- Lets balls out of a robot's neck singly: a finger goes in under the second ball while a wire frees the lowest. 4,000 a year.
- Datum: pivot axis, on its boss; x right, y rear, z up. Pivot pin 3 mm; over it a boss of the cover at z = 11.9, the cover itself at 16.1; floor at -6.9.
- Neck: axis at (33, -42), open at the rear from z = 4.7 to 13.6. The finger must leave 44 mm free when out and reach within 10 mm of the axis when in. Stroke 17°.
- A PA6 cam at (33, 20), z = 8.1 to 11.1, radius 9 to 19 mm, pushes the fork out twice a turn, up to 80 strokes a minute.
- A tension spring, anchored at (67, 30), z = 4.1, draws it in with 2 to 4 N.
- The wire, 1.6 mm, has an eye of 3.2 mm inner diameter round a 2.2 mm screw at (10, -4.5) and leaves at -35°.

The fork rubs on a PA6 cam and a steel pin without grease, so it is acetal, a plate 3 mm thick in the cam's plane.

The finger is an arc about the pivot, from 45.5 to 52.5 mm radius. It therefore moves along its own length and needs only a narrow opening in the neck. Its tip is chamfered 1.5 mm to pass over the lowest ball. The spring, not the cam, drives it in, so a ball in the way feels at most 4 x 44 / 49 = 3.6 N.

The rear arm is 8 mm wide and 45 mm long, so its edge lies on the cam 4 mm beside the pivot's line. At its end a post hangs down for the spring and stops 0.5 mm above the floor, which keeps the arm from sagging.

The hub is 11.5 mm long with a 3.15 mm bore, to hold the plate level. The wire lies in a groove, 0.2 mm proud, so that the screw's washer clamps it.

CAD program (build123d, mm):

```python
"""Feed fork. The front arm, along +x, carries the curved finger that enters the neck; the rear arm lies on the cam; a stub carries the wire.

The origin is on the pivot's axis, 7.6 above the brief's datum: z = 0 here is z = 7.6 there.
SHAFT_AT, FORK_AT, CASE_Z, FORK_Z and FORK_HUB_Z are places in the whole robot, measured from the neck's axis and the robot's base."""

import math
from build123d import *

def polar(origin, radius, angle):
    return origin[0] + radius * math.cos(math.radians(angle)), origin[1] + radius * math.sin(math.radians(angle))


WALL = 2.5
DRAFT = 1
FINE = 0.6
SMALL_BOSS = 5
SMALL_PILOT = 1.75
WIRE_D = 1.6
WIRE_EYE = 2.4
WIRE_PROUD = 0.2
SLIP = 0.15  # play of a moulded seat
SHAFT_AT = (0, 62)
GEAR_PIN = 3
CASE_Z = 254
FORK_AT = (-33, 42)
FORK_Z = 271
FORK_T = 4
FORK_W = 8
FORK_HUB_Z = 263.5
FINGER_R, FINGER_SWEEP, FOLLOWER_L, POST_PEG = (45.5, 52.5), 27.5, 45, 3.5
FRONT_ARM = (-6.5, 0.3)  # its edges; the cam clears it wherever the fork stands
CAM_LOBE = 19
CAM_T = 3
KEEPER_AT = (10, -4.5)
KEEPER_WAY = -35


def follower_way(cam_radius):
    """Direction of the fork's rear arm when its flat face lies on that radius of the cam."""
    dx, dy = SHAFT_AT[0] - FORK_AT[0], SHAFT_AT[1] - FORK_AT[1]
    return math.degrees(math.atan2(dy, dx) + math.asin((cam_radius + FORK_W / 2) / math.hypot(dx, dy)))


FOLLOWER_WAY = follower_way(CAM_LOBE)
CUT, ORIGIN = Mode.SUBTRACT, [(0, 0)]


def rect(x0, x1, y0, y1, r=0):
    with BuildSketch() as outline:
        with Locations(((x0 + x1) / 2, (y0 + y1) / 2)):
            Rectangle(x1 - x0, y1 - y0)
        if r:
            fillet(outline.vertices(), r)
    return outline.sketch


def slot(a, b, width):
    with BuildSketch() as outline:
        with Locations(((a[0] + b[0]) / 2, (a[1] + b[1]) / 2)):
            SlotCenterToCenter(math.dist(a, b), width, rotation=math.degrees(math.atan2(b[1] - a[1], b[0] - a[0])))
    return outline.sketch


def pad(sketch, z0, z1, draft=DRAFT, mode=Mode.ADD, on=Plane.XY):
    """Extrudes the sketch from z0 to z1, narrowing by the draft."""
    way = on.z_dir * math.copysign(1, z1 - z0)
    faces = [on.offset(z0) * face for face in sketch.faces()]
    return extrude([face if face.normal_at().dot(way) > 0 else -face for face in faces], abs(z1 - z0), dir=way, taper=draft, mode=mode)


def posts(places, d, z0, z1, draft=DRAFT, mode=Mode.ADD, on=Plane.XY):
    """Round bosses, d across at z0, narrowing toward z1 by the draft."""
    high = abs(z1 - z0)
    planes = [Plane(on.from_local_coords((x, y, z0)), on.y_dir, on.z_dir * math.copysign(1, z1 - z0)) for x, y in places]
    tip = d / 2 - high * math.tan(math.radians(draft))
    add([Solid.make_cone(d / 2, tip, high, p) if draft else Solid.make_cylinder(d / 2, high, p) for p in planes], mode=mode)


def bores(places, d, z0, z1, draft=0, on=Plane.XY):
    posts(places, d, z0, z1, draft, CUT, on)


def wire_seat(at, way, length, top):
    """A recess for a wire's eye and a groove for its leg; the wire stands proud, so that the washer clamps it."""
    frame = Plane(at, polar((0, 0), 1, way), (0, 0, 1))
    room = WIRE_EYE + WIRE_D / 2 + 0.15
    with BuildSketch() as seat:
        Circle(room)
        add(rect(0, 3.3, -room, room))
        add(rect(0, length, -room, WIRE_D + 0.3 - room))
    pad(seat.sketch, top, top + WIRE_PROUD - WIRE_D, 0, CUT, frame)


(inner, outer), low, high = FINGER_R, (FORK_T - CAM_T) / 2, (FORK_T + CAM_T) / 2
hook, (front, back) = polar((0, 0), FOLLOWER_L, FOLLOWER_WAY), FRONT_ARM
corner = lambda radius, y: (math.sqrt(radius ** 2 - y ** 2), y)
with BuildSketch() as flat:
    with BuildLine():
        Line((0, back), corner(outer, back))
        RadiusArc(corner(outer, back), polar((0, 0), outer, -FINGER_SWEEP), outer)
        Line(polar((0, 0), outer, -FINGER_SWEEP), polar((0, 0), inner, -FINGER_SWEEP))
        RadiusArc(polar((0, 0), inner, -FINGER_SWEEP), corner(inner, front), -inner)
        Polyline(corner(inner, front), (3, front), (0, -FORK_W / 2), (0, back))
    make_face()
    add(slot((0, 0), hook, FORK_W))
    add(slot(KEEPER_AT, polar(KEEPER_AT, 5, KEEPER_WAY), 10))
    Circle(FORK_W / 2 + 0.8)
with BuildPart() as fork:
    pad(flat.sketch, low, high, 0)
    tip = polar((0, 0), (inner + outer) / 2, -FINGER_SWEEP)
    chamfer(fork.edges().sort_by_distance((*tip, 0))[0], 1.5)  # passes over the lowest ball
    posts(ORIGIN, FORK_W - 0.2, FORK_T / 2, FORK_HUB_Z - FORK_Z)
    posts(ORIGIN, FORK_W - 0.2, FORK_T / 2, FORK_T)
    posts([hook], POST_PEG + 0.2, FORK_T / 2, CASE_Z + WALL + 0.5 - FORK_Z, FINE)
    posts([KEEPER_AT], SMALL_BOSS, FORK_T / 2, -3)
    bores([KEEPER_AT], SMALL_PILOT, high, -3)
    wire_seat(KEEPER_AT, KEEPER_WAY, 12, high)
    bores(ORIGIN, GEAR_PIN + SLIP, FORK_T, FORK_HUB_Z - FORK_Z)

result = fork.part
```
